This is the root bone of a robot thumb, 120 a year, and it must house the drive that bends the thumb. The datum is the root pin, in mm: z along the bone, y to its back. The root pin and the next joint's pin at z = 49 are both 2 thick, and both neighbours are tongues 11.8 wide. A coupling link swings on a 2 mm pin at y 4.9, z 52.9.

The drive's case is 11 wide and fills y −7 to 9, z 11.7 to 37.7; its threads for M1.6 are in the back at x ±3.3, z 14.7 and 34.7. A rubber pad covers its front, and its 1.2 lead leaves at the root, toward the back. When the thumb is open, the root's neighbour offers a stop face at z = 7, up to y = 10. The next bone offers another at z = 42.5, also up to y = 10, with a 4.4 slit in its middle. A curl link runs outside each cheek, 8.1 from the middle, on 2.5 mm pins that cross the cheeks' planes. With the thumb open, one pin stands on the root's neighbour at y 6.9, z 3.7, the other on the next bone at y −4.7, z 52.7. The cheeks must clear both while the root bends by 56° and the next joint by 76°. A push of 100 N can strike the tip, 97.5 from the root pin.

With the drive in place little room is left for structure, so the bone is a channel: two 2 mm cheeks, 16 mm over all, joined by a 1.5 mm back. The front stays open for the drive, whose case carries the pad. Four M1.6 screws hold it from behind.

The back ends at z = 7 and 42.5, and both ends double as the open thumb's stops. A 100 N push gives 9.75 N·m at the root, or about 1 kN if the stop takes it alone. It bears on roughly 9 mm², so about 120 MPa. At the next joint the push gives 4.85 N·m, or about 510 N on 7.4 mm², so about 70 MPa. 7075-T6, milled from four sides, bears that with a wide margin.

The pivot holes are 2.05 mm, so the joints run in the cheeks; the link's pin hole is 2.0 mm, for a press fit. A 3.2 mm notch in the root end of the back lets the lead out. The root cheeks are round, with six small holes, and the back has four shallow grooves. Hollows in the cheeks' outline clear the curl links' pins by at least 0.4 mm.

The model, in build123d:

```python
"""Thumb first segment."""

import math
from types import SimpleNamespace as Sizes
from build123d import *

CLEAR = {1.6: 1.8, 2: 2.4, 2.5: 2.9, 3: 3.4, 4: 4.5, 6: 6.6, 8: 9}
FINGERS = {  # x and z of the knuckle; first and second segment
    "index": (25, 142, 48, 26), "middle": (0, 142, 50, 32), "ring": (-22.5, 135, 50, 32), "little": (-44, 125.5, 45, 22), "thumb": (0, 62, 49, 30)}
FINGER_W = 16
CHANNEL = 12
PIN = 2
WEB_Y = (9, 10.5)
ROOT_STOP = 7
MIDDLE_STOP = 6.5
THUMB_BOSS, THUMB_BOSS_HOLES = (-4, -1.5, 9), (13, range(-10, 350, 60), 1.6)  # the round cheek at the thumb's root: y, z and radius; circle, angles and size of its holes
BASE_FLEX = 46
TIP_FLEX = 76
END_FLEX = 80
CRANK = 6
TIP_LEVER = 6
BASE_LEVER = 9.5
BASE_CRANK = (-BASE_LEVER, -10, BASE_FLEX)
CRANK_LEAD = 3
DRIVE = Sizes(w=11, long=26, near=3, far=13, rod=4, guide=21, reach=23, holes=(3, 23), pair=(-3.3, 3.3), tip_gap=11.3, base_gap=11, spread_gap=12.5, opposing_gap=11.5, speed=7)


def rod(d, z0, z1):
    return Solid.make_cylinder(d / 2, z1 - z0, Plane((0, 0, z0)))


def block(x0, x1, y0, y1, z0, z1):
    return Solid.make_box(x1 - x0, y1 - y0, z1 - z0, Plane((x0, y0, z0)))


def cut(*solids):
    add(solids, mode=Mode.SUBTRACT)


def belt(wheels):
    """The face inside a belt that runs anticlockwise round wheels (x, y, r). A negative r is a hollow, 0 a corner."""
    runs = []
    for (ax, ay, ar), (bx, by, br) in zip(wheels, [*wheels[1:], wheels[0]]):
        way = math.atan2(by - ay, bx - ax) + math.asin((ar - br) / math.hypot(bx - ax, by - ay))
        out = Vector(math.sin(way), -math.cos(way))
        runs.append((Vector(ax, ay) + out * ar, Vector(bx, by) + out * br))
    edges = []
    for (a, b), (c, _) in zip(runs, [*runs[1:], runs[0]]):
        edges += [Edge.make_line(a, b), *([Edge.make_tangent_arc(b, b - a, c)] if (c - b).length > 1e-6 else [])]
    return Face(Wire(edges))


def across(face, x0, x1):
    """A face drawn in (y, z), extruded along x."""
    return Solid.extrude(Plane.YZ.offset(x0) * face, (x1 - x0, 0, 0))


def through(face, y0, y1):
    """A face drawn in (x, z), extruded along y."""
    return Solid.extrude(Plane.XZ.offset(-y0) * face, (0, y1 - y0, 0))


def slot(a, b, width):
    return belt([(*a, width / 2), (*b, width / 2)])


TO_X = Rot(0, 90, 0)
TO_Y = Rot(-90, 0, 0)
RUN = PIN + 0.05
TIGHT = PIN


def swung(point, angle):
    return tuple(Vector(*point).rotate(Axis.Z, angle))[:2]


def back_crank(flex, next_flex):
    """A coupling link's pin behind a joint, as y and z from that joint. Its chord over the joint's bend equals that of the link's other pin, which lies CRANK from the next joint."""
    return swung((CRANK * math.sin(math.radians(next_flex / 2)) / math.sin(math.radians(flex / 2)), 0), flex / 2)


FIRST_PIN = back_crank(TIP_FLEX, END_FLEX)
PAD_Y = TIP_LEVER - DRIVE.far


def crank_pin(crank, angle=0):
    """Where a drive's link is pinned to the piece that it turns, across and along the rod."""
    _, radius, flex = crank
    return swung((radius, 0), angle - flex / 2 + math.copysign(CRANK_LEAD, radius))


def pin_hole(d, y, z, x0=-FINGER_W, x1=FINGER_W):
    return Pos(0, y, z) * TO_X * rod(d, x0, x1)


length = FINGERS["thumb"][2]
driven = False
thumb = True

pin, half, (inner, back), end = crank_pin(BASE_CRANK), FINGER_W / 2, WEB_Y, length - MIDDLE_STOP
front, rear = (length - DRIVE.tip_gap - z for z in DRIVE.holes)
with BuildPart() as part:
    add(across(belt([THUMB_BOSS if thumb else (0, 0, 5), (7.5, ROOT_STOP - 2.2, -2.2), (back, ROOT_STOP, 0), (back, end, 0), (inner - 0.1, end + 1.6, -1.6),
                     (FIRST_PIN[0], length + FIRST_PIN[1], 2.6), (0, length, 3), (PAD_Y + 1, length - 6.5, -3), (PAD_Y + 2, length - 16, 2),
                     (PAD_Y - 2, 10.5, -2) if driven or thumb else (PAD_Y + 2, 10.5, 2), *([(*pin, 2.8)] if driven else [])]), -half, half))
    cut(block(-CHANNEL / 2, CHANNEL / 2, -15, inner, -15, length + 15))
    cut(pin_hole(RUN, 0, 0), pin_hole(RUN, 0, length), pin_hole(TIGHT, FIRST_PIN[0], length + FIRST_PIN[1]))
    if driven:
        cut(pin_hole(TIGHT, *pin))
    if thumb:
        circle, angles, d = THUMB_BOSS_HOLES
        cut(*(pin_hole(d, THUMB_BOSS[0] + y, THUMB_BOSS[1] + z) for y, z in (swung((circle / 2, 0), a) for a in angles)))
        cut(through(slot((0, 0), (0, ROOT_STOP + 2), 3.2), 0, 15))
    with Locations([Pos(x, 0, z) * TO_Y for x in DRIVE.pair for z in (front, rear)]):
        cut(rod(CLEAR[1.6], 0, 15))
    with Locations([(x, 0, 0) for x in (-4.5, -1.5, 1.5, 4.5)]):
        cut(through(slot((0, rear + 3.7), (0, front - 3.7), 1.6), back - 0.4, 15))

result = part.part
```
